Please design the seal between a robot's turret and the cast cover over its upright swivel motor. It keeps grinding dust and splashes out (IP54) and may meet gear grease.

Datum is the swivel axis, x to the rear. Both faces are milled flat.
- Shared outline: a belt round circles at (116, ±67) radius 18, (136, 0) radius 20 and (−30, ±73) radius 12. It spans x −42 to 156 and y ±85.
- Turret opening: x −33 to 147, y ±76, with 16 mm screw bosses standing into it.
- M5 screws: (−27, ±77) and (52, ±77). There are none further back.
- Cover wall: 4 mm. At the joint its outer face stands 0.56 mm inside the shared outline.
- The motor, an octagon 100 mm across flats about x = 81, stands up through the joint.

Nothing should show outside the joint. We build 300 robots a year.

The joint needs a soft ring that tolerates grease, so it is NBR, laser-cut from sheet. At 300 a year that needs no cutting die.

The sheet is 0.5 mm thick. The faces are milled, so there is little unevenness to fill. The rear edge also lies up to 129 mm from the nearest screws: a thick gasket would squeeze at the front and let the cover tilt. A fifth of 0.5 mm is only 0.1 mm.

The outline is the joint's own, drawn in by 1.5 mm. Drawn in by only 0.5 mm, the rubber would show: the cover's face lies 0.56 mm in, so the gasket would stand 0.06 mm proud of it, and a squeeze of a fifth pushes out about 0.5 mm more. At 1.5 mm its edge lies 0.94 mm behind the cover's face, and still about 0.4 mm behind it when squeezed. About 3 mm of the cover's 4 mm wall bears on the rubber.

The window runs from x −33 to 147, like the turret's opening. Its sides come in to y ±71, which leaves 3.25 mm of rubber inside each 5.5 mm screw hole and 3.75 mm outside. Straight sides do this without following each boss, and the motor still passes through.

The part in FreeCAD (millimetres):

```python
"""J1 cover gasket."""

import math

import FreeCAD as App
import Part
from FreeCAD import Vector

CLEAR = {2.5: 2.9, 3: 3.4, 4: 4.5, 5: 5.5, 6: 6.6, 8: 9, 10: 11, 12: 14}  # clearance holes


def grid(across, along):
    return [(a, b) for a in across for b in along]


def both(value):
    return (-value, value)


def outline(circles):
    """The wire of an outline, square to the Z axis."""
    if len(circles) == 1:
        a, b, r = circles[0]
        return Part.Wire([Part.Circle(Vector(a, b, 0), Vector(0, 0, 1), r).toShape()])
    runs = [math.atan2(q[1] - p[1], q[0] - p[0]) - math.acos((p[2] - q[2]) / math.dist(p[:2], q[:2])) for p, q in zip(circles, circles[1:] + circles[:1])]
    on = lambda c, t: Vector(c[0] + c[2] * math.cos(t), c[1] + c[2] * math.sin(t), 0)
    edges = []
    for k, c in enumerate(circles):
        come, go = runs[k - 1], runs[k]
        turn = (go - come) % math.tau
        edges.append(Part.Arc(on(c, come), on(c, come + turn / 2), on(c, go)).toShape())
        edges.append(Part.LineSegment(on(c, go), on(circles[(k + 1) % len(circles)], go)).toShape())
    return Part.Wire(edges)


THIN_GASKET_T = 0.5
J1_BOX = [(116, -67, 18), (136, 0, 20), (116, 67, 18), (-30, 73, 12), (-30, -73, 12)]
J1_COVER_SCREWS = grid((-27, 52), both(77))


def plate(circles, t, *openings):
    """A laser-cut blank; openings are outlines."""
    blank = Part.Face(outline(circles)).extrude(Vector(0, 0, t))
    return blank.cut([Part.Face(outline(o)).extrude(Vector(0, 0, t)) for o in openings])


def holes(points, d):
    return [[(a, b, d / 2)] for a, b in points]


window = [(116, -62, 9), (134, 0, 13), (116, 62, 9), (-27, 65, 6), (-27, -65, 6)]

result = plate([(a, b, r - 1.5) for a, b, r in J1_BOX], THIN_GASKET_T, window, *holes(J1_COVER_SCREWS, CLEAR[5]))  # drawn in, so that the squeezed rubber stays behind the cover's face
Part.show(result)
```
